Exhaust gas leaves a turbomolecular pump sideways, through a stub to the backing line. Distances run outward from the stub's seat on the pump's base.

- Base, aluminium: a seat 40 mm across, sunk 3.5 mm into its round side; a hole tapped M28 x 1.5, 17 mm deep, with the first 4 mm relieved; behind it a 22 mm gas bore.
- Seal: an O-ring of 28 mm bore and 2 mm cord, in a recess of the base 33.5 mm across and 1.5 mm deep.
- Magnetic shield: its outer surface is at 12.5 mm, with an opening 50 mm wide for the stub.
- Backing line: KF25, with the usual centring ring and clamp, which must close outside the shield.
- Inside 0.1 mbar; bake at 80 °C.
- It must come off for a new O-ring.
- 400 a year.

Stainless steel cannot be welded to the aluminium base, and the O-ring must be replaceable, so the stub screws in. I turn it from 304L, which outgasses little and keeps a sound sealing face through repeated clamping.

The thread is 14 mm long, of which about 9 mm engages beyond the relieved mouth. A 38 mm collar covers the 33.5 mm seal recess and lands on metal, which sets the squeeze at 0.5 mm of 2, or 25%. The collar is 8 mm thick, so its two flats, 36 mm across, stand 4.5 mm clear of the base for a spanner.

The 22 mm bore is as wide as the base's; between them the end of the tapped hole leaves a groove 3 mm long and 28 mm across, which hardly hinders the gas. The outer end follows KF25: 40 mm rim, 15° back and a 26.2 mm recess for the centring ring. At 21.5 mm overall reach, the rim's back begins 4.4 mm outside the shield, where the clamp can grip it.

CAD program (build123d, mm):

```python
"""Foreline stub."""

from math import radians, tan
from build123d import *

EDGE = 0.5
KF_D, KF_RIM, KF_TAPER, KF_RECESS_D, KF_RECESS, KF_TUBE_D = 40, 3, 15, 26.2, 2.5, 28
FORE_BORE = 22
FORE_L = 21.5
FORE_THREAD = 28
FORE_THREAD_L = 14
COLLAR_D, COLLAR_AF, COLLAR_T = 38, 36, 8  # its flats stand clear of the base for a spanner
OUTWARD = (Align.MIN, Align.CENTER)


def section(*corners):
    """Half section of a round piece from corners (diameter, height); a third number is a chamfer."""
    with BuildSketch(Plane.XZ) as sketch:
        Polygon(*[(d / 2, z) for d, z, *_ in corners], align=None)
        for d, z, size in (corner for corner in corners if len(corner) == 3):
            chamfer(sketch.vertices().sort_by_distance((d / 2, z, 0))[0], size)
    return sketch.sketch


def flats(across, outside):
    """What two flats take off a round piece."""
    with BuildSketch() as sketch:
        with PolarLocations(across / 2, 2, 90):
            Rectangle(outside, outside, align=OUTWARD)
    return sketch.sketch


rim = FORE_L - KF_RIM
root = rim - (KF_D - KF_TUBE_D) / 2 * tan(radians(KF_TAPER))
with BuildPart() as stub:
    revolve(section((FORE_BORE, -FORE_THREAD_L), (FORE_THREAD, -FORE_THREAD_L, 2 * EDGE), (FORE_THREAD, 0), (COLLAR_D, 0),
                    (COLLAR_D, COLLAR_T), (KF_TUBE_D, COLLAR_T), (KF_TUBE_D, root), (KF_D, rim), (KF_D, FORE_L),
                    (KF_RECESS_D, FORE_L), (KF_RECESS_D, FORE_L - KF_RECESS), (FORE_BORE, FORE_L - KF_RECESS)))
    extrude(flats(COLLAR_AF, COLLAR_D), COLLAR_T, mode=Mode.SUBTRACT)

result = stub.part
```
